Each of the four poles on a generator's rotor carries a coil of enamelled copper strip. Something must keep that copper off the pole's steel, and this is the part to design.

- The pole is a block 110 mm wide and 286 mm long, with sharp edges.
- Heights count outward from the shaft's axis. The pole's flanks begin at 55 mm, in a square inside corner with the next pole, which is insulated too. They end at 134 mm, under a wider pole shoe.
- The shoe is one piece with the pole, so nothing closed can be slipped on.
- The coil is wound tightly on top, from 60 to 132 mm.
- Voltage to the steel: about 50 V, and 110 V for 10 s in a short circuit.
- It turns at 1,800 rpm and runs hot: insulation class H (180 °C).
- Four per rotor, 2,000 a year.

The shoe blocks the way for a ready-made sleeve, so the insulation is wound onto the pole itself: aramid paper with glass tape over it, later soaked in varnish. Both stand class H heat.

- **Wall 2:** for 110 V far less would do. The thickness is there for the pole's sharp edges, over which the copper strip is pulled tight.
- **Outer corners of radius 2:** the strip bends round these and not round bare steel edges.
- **Height 76, from 58 to 134:** it reaches 2 past the coil at both edges, so no copper lies against the pole's flank.
- **Start at 58, not at 55:** two neighbouring wraps, each 2 thick, would run into each other in the corner. Begun at 58, they pass with 1 to spare.

Below its collar the wrap measures 114 x 290, and the coil is wound to that size. The collar measures 184 x 360, like the finished coil.

**A collar covers the shoe's underside.** Without it there would be only 2 of air between the coil at 132 and the shoe at 134, and at 1,800 rpm each kilogram of copper at mid-height pulls outward with about 3.4 kN, so the coil could shift onto the steel. The collar fills that gap round the wrap, from 132 to 134: class H glass laminate, 2 thick and 35 wide like the coil's build. It comes in two halves, which are laid in under the shoe from the pole's two flanks before the coil is wound. Their joints so lie at the pole's ends, clear of the shoe's steel. The varnish bonds collar and wrap, and the program draws them as one.

CAD program (build123d, mm):

```python
"""Pole wrap."""

from build123d import *

STACK = (260, 540)
STACK_L = STACK[1] - STACK[0]
POLE_W = 110
SHOE_UNDER = 134
POLE_WRAP = 2
COIL_FOOT = 60
COIL_BUILD = 35
DAMPER_PLATE_T = 3
POLE_L = STACK_L + 2 * DAMPER_PLATE_T
CUT = Mode.SUBTRACT

with BuildPart() as p:
    with BuildSketch(Plane.XY.offset(COIL_FOOT - 2)):
        RectangleRounded(POLE_W + 2 * POLE_WRAP, POLE_L + 2 * POLE_WRAP, POLE_WRAP)
        Rectangle(POLE_W, POLE_L, mode=CUT)
    extrude(amount=SHOE_UNDER - COIL_FOOT + 2)
    # Collar between coil and shoe: two halves of glass laminate, drawn as one with the wrap
    with BuildSketch(Plane.XY.offset(SHOE_UNDER - POLE_WRAP)):
        RectangleRounded(POLE_W + 2 * (POLE_WRAP + COIL_BUILD), POLE_L + 2 * (POLE_WRAP + COIL_BUILD), POLE_WRAP + COIL_BUILD)
        Rectangle(POLE_W, POLE_L, mode=CUT)
    extrude(amount=POLE_WRAP)

result = p.part
```
